- Carries a cabinet's switchgear and inverter, about 8 kg, and is equipped on the bench. 30 a year.
- Datum: the middle of four M6 nuts in the cabinet, 444 apart across and 640 in height.
- It goes in fully equipped, turned sideways, through a front opening 430 wide and 691 high. Inside, the cabinet is 536 wide.
- Two device rails: M5 screws at x ±145, at 200 up and 295 down.
- Inverter stand: M5, 178 × 160, centred 70 left and 40 down.
- Wiring ducts: M4 at x ±140, at 315 and 95 up and 205 down; and at x ±190, at 305 up and 195 down.
- All metal parts must be earthed through it. Screws are fitted from the front only.

The opening sets the height: 680 passes 691 with 11 to spare, and still leaves 20 beyond the fixing holes. The width of 470 leaves 13 there, and goes through the narrower opening because the plate enters turned.

I use 3 mm galvanised sheet and leave it bare. The zinc protects it and makes contact under every rail and stand, where paint would have to be scraped off.

Since nobody can hold nuts behind it, the eight M5 and ten M4 holes are drilled and tapped in the plate. At 3 mm an M5 gets nearly four turns, enough for 8 kg of gear shared among them. The four fixing holes are 6.6. Corners are rounded to 4, to spare hands and cables on the way in.

The model, in build123d:

```python
"""Gear plate."""

from build123d import *

X = (1, 0, 0)
Y = (0, 1, 0)
Z = (0, 0, 1)
NX = (-1, 0, 0)
BOTH = (-1, 1)
CUT = Mode.SUBTRACT
CLEAR = {3: 3.4, 4: 4.5, 5: 5.5, 6: 6.6, 8: 9, 10: 11, 12: 13.5, 16: 17.5, 20: 22}  # clearance holes, ISO 273
GEAR_PLATE, GEAR_Z, GEAR_SCREWS = (470, 680, 3), 480, (444, 640)
DIN_Z, DIN_L, VFD_AT = (680, 185), 320, (-70, 440)
VFD_STAND_HOLES = (178, 160)
DUCT = (40, 60, 1.5)
DUCT_X = 190
DUCT_Z = (275, 575, 795)
DUCT_SCREW = 30
DUCT_L, RISER_L, RISER_Z = 2 * DUCT_X - DUCT[0], DUCT_Z[-1] - DUCT_Z[0] + DUCT[0], (DUCT_Z[0] + DUCT_Z[-1]) / 2
DUCT_SCREWS = [*[(s * (DUCT_L / 2 - DUCT_SCREW), z) for z in DUCT_Z for s in BOTH], *[(a * DUCT_X, RISER_Z + b * (RISER_L / 2 - DUCT_SCREW)) for a in BOTH for b in BOTH]]


def on(at, way=Z, x_dir=None):
    """A place whose z points along way."""
    return Plane(origin=at, z_dir=way, x_dir=x_dir or (Y if way in (X, NX) else X)).location


def corners(size, at=(0, 0)):
    return [(at[0] + a * size[0] / 2, at[1] + b * size[1] / 2) for a in BOTH for b in BOTH]


def about(width, middle=0):
    return middle - width / 2, middle + width / 2


def block(xs, ys, zs, mode=Mode.ADD):
    with Locations((min(xs), min(ys), min(zs))):
        Box(abs(xs[1] - xs[0]), abs(ys[1] - ys[0]), abs(zs[1] - zs[0]), align=Align.MIN, mode=mode)


def boss(points, way, d, length, mode=Mode.ADD):
    with Locations(*[on(p, way) for p in points]):
        Cylinder(d / 2, length, align=(Align.CENTER, Align.CENTER, Align.MIN), mode=mode)


def drill(points, way, d, depth):
    boss(points, way, d, depth, CUT)


def pad(plane, places, size, radius, length, mode=Mode.ADD):
    """Extrudes rectangles with round corners; a radius of half the width gives slots."""
    with BuildSketch(plane) as outline:
        with Locations(*places):
            if 2 * radius >= min(size):
                SlotOverall(max(size), min(size), rotation=90 * (size[1] > size[0]))
            else:
                RectangleRounded(*size, radius)
    extrude(outline.sketch, length, dir=plane.z_dir, mode=mode)


def make_plate(size, t, holes=(), radius=2):
    """A flat blank with (diameter, places) holes."""
    with BuildPart() as plate:
        if radius:
            pad(Plane.XY, [(0, 0)], size, radius, t)
        else:
            block(about(size[0]), about(size[1]), (0, t))
        for d, places in holes:
            drill([(u, v, 0) for u, v in places], Z, d, t)
    return plate.part


rails = [(s * (DIN_L / 2 - 15), z) for z in DIN_Z for s in BOTH]
holes = [(CLEAR[6], corners(GEAR_SCREWS, (0, GEAR_Z))), (5, rails + corners(VFD_STAND_HOLES, VFD_AT)), (4, DUCT_SCREWS)]

result = make_plate(GEAR_PLATE[:2], GEAR_PLATE[2], [(d, [(x, z - GEAR_Z) for x, z in places]) for d, places in holes], 4)
```
